The rear axle carriage of an articulated mower has two upright side plates, 220 mm apart inside. Positions in mm are ahead of or behind the rear axle, and above the ground.
- Two cross webs, 274 to 366 high, meet the inner face at 381 to 391 and 184 to 194 ahead.
- The axle's bracket sits on the outer face, from 70 ahead to 70 behind, 270 to 335 high.
- The axle's housing, 60 in diameter and centred 230 high, passes under the plate.
- A tail plate, 198 to 294 high, closes the rear end, 373 behind.
- The bridge that carries the axle's cover is welded to the inner face at 135 to 175 behind, from 322 high upward.
- From 285 behind, the plate stands inside a hollow weight: stay between 186 and 300 high.
- Load per plate: 1.2 kN upward at the axle, and 260 N m of drive torque.
- Hands touch the edges in service.
- 2,000 a year.

One flat outline can serve all the joints, so the plate is laser cut from 6 mm S355, and the same plate fits both sides.

The front is 114 mm high, which leaves room for a weld above and below the webs. Over the axle the lower edge rises to 266 mm and clears the housing by 6 mm. That leaves 79 mm of height, the weakest place. At 50 mm ahead of the axle, 60 N m from the wheels and 260 N m from the drive give 51 MPa, so jolts have ample reserve. The upper edge there is at 345 mm, 10 mm above the bracket, for its weld.

At the tail the plate narrows to 200 to 290 mm high and enters the weight's hollow freely. Its edges are broken after cutting; two holes of 6.6 mm hold it for that. Two larger holes of 50 mm are cut as well.

The model, in CadQuery:

```python
"""Carriage side.

The outline's first coordinate runs forward from the front axle, which stands 1060 mm ahead of the rear axle; the second is the height above the ground.
"""

import cadquery as cq

CLEAR = {3: 3.4, 4: 4.5, 5: 5.5, 6: 6.6, 8: 9, 10: 11, 12: 13.5, 16: 17.5}  # clearance holes, ISO 273

WHEELBASE = 1060
SIDE_T = 6
WEIGHT_BACK = -1463
WEIGHT_WALL = 20
CARRIAGE_FRONT = -666
CARRIAGE_TUBE_L = 220
CARRIAGE_WEBS = (CARRIAGE_FRONT - 3, CARRIAGE_FRONT - CARRIAGE_TUBE_L + 20)
TAIL_FACE = WEIGHT_BACK + WEIGHT_WALL
TOOLING_HOLES = [(-740, 320), (-1390, 245)]  # hold a side plate while its edges are broken

y = -WHEELBASE

# corners (u, v, radius)
outline = [
    (CARRIAGE_WEBS[0] + 4, 258, 5),
    (CARRIAGE_WEBS[0] + 4, 372, 5),
    (-900, 372, 40),
    (-970, 345, 40),
    (-1290, 345, 20),
    (-1335, 290, 20),
    (TAIL_FACE + 10, 290, 0),
    (TAIL_FACE + 10, 200, 0),
    (y - 110, 200, 20),
    (y - 50, 266, 20),
    (y + 50, 266, 20),
    (y + 100, 232, 20),
    (-850, 232, 40),
]

p = cq.Workplane("XY").polyline([(u, v) for u, v, _ in outline]).close().extrude(SIDE_T)
for u, v, r in outline:
    if r:
        corner = cq.selectors.NearestToPointSelector((u, v, SIDE_T / 2))
        p = p.edges("|Z").edges(corner).fillet(r)

p = (
    p.faces(">Z").workplane(origin=(0, 0, 0))
    .pushPoints([(-1230, 272), (-935, 300)]).hole(50)
    .faces(">Z").workplane(origin=(0, 0, 0))
    .pushPoints(TOOLING_HOLES).hole(CLEAR[6])
)

result = p
```
